- Shows type, serial number, mass, voltage and rated load on top of a robot's load plate.
- It lies on the plate's centreline, 319 mm from its middle, in a pocket that will be routed to suit. The pocket is 2 mm deep, and the router leaves corners of at least 3.5 mm radius.
- Free area there: 150 mm across and 100 mm along.
- Steel rack bearers come down on the load plate close by and may slide over it, so nothing may stand above its surface.
- No load of its own. Dust, wiping and scuffs.
- 300 a year.

A rack bearer would tear off anything that stands proud, so the thickness comes first. Sheet of 1.52 mm in a 2 mm pocket leaves 0.48 mm for the adhesive tape and a little depth below the surface.

The plate is 112 × 75 mm, which fits the free area. I plan the pocket 1 mm larger each way. The corners have a 3 mm radius, so with a 3.5 mm corner in the pocket the gap stays 0.5 mm all round.

It is laser-cut from 5052 sheet, with no holes, because screw heads would need more depth than there is. Tumbling takes off the burr, and anodising gives a surface that stands wiping.

A blank plate would show none of its data, so type, serial number, mass, voltage and rated load are laser-marked on the anodised face before the plate is stuck down. Five lines of 5 mm letters, 12 mm apart from line to line, take 53 mm of the 75 mm, and the marking adds no height.

CAD program (build123d, mm):

```python
"""Nameplate. Its five lines of data are laser-marked on the upper face after anodising."""

from build123d import *

def corners(x, y, centre=(0, 0)):
    return [(centre[0] + i * x, centre[1] + j * y) for i, j in ((1, -1), (1, 1), (-1, 1), (-1, -1))]


NAMEPLATE = (112, 75)
NAMEPLATE_T = 1.52


def outline(points, radius=0):
    with BuildSketch() as sketch:
        turn = sum(a[0] * b[1] - a[1] * b[0] for a, b in zip(points, [*points[1:], points[0]]))
        Polygon(*(points if turn > 0 else points[::-1]), align=None)
        if radius:
            fillet(sketch.vertices(), radius)
    return sketch.sketch


def rounded(w, h, r, at=(0, 0)):
    return outline(corners(w / 2, h / 2, at), r)


def pad(sketch, z0, z1, mode=Mode.ADD, face=Plane.XY):
    extrude(face.offset(z0) * sketch, amount=z1 - z0, dir=face.z_dir, mode=mode)


with BuildPart() as part:
    pad(rounded(*NAMEPLATE, 3), 0, NAMEPLATE_T)

result = part.part
```
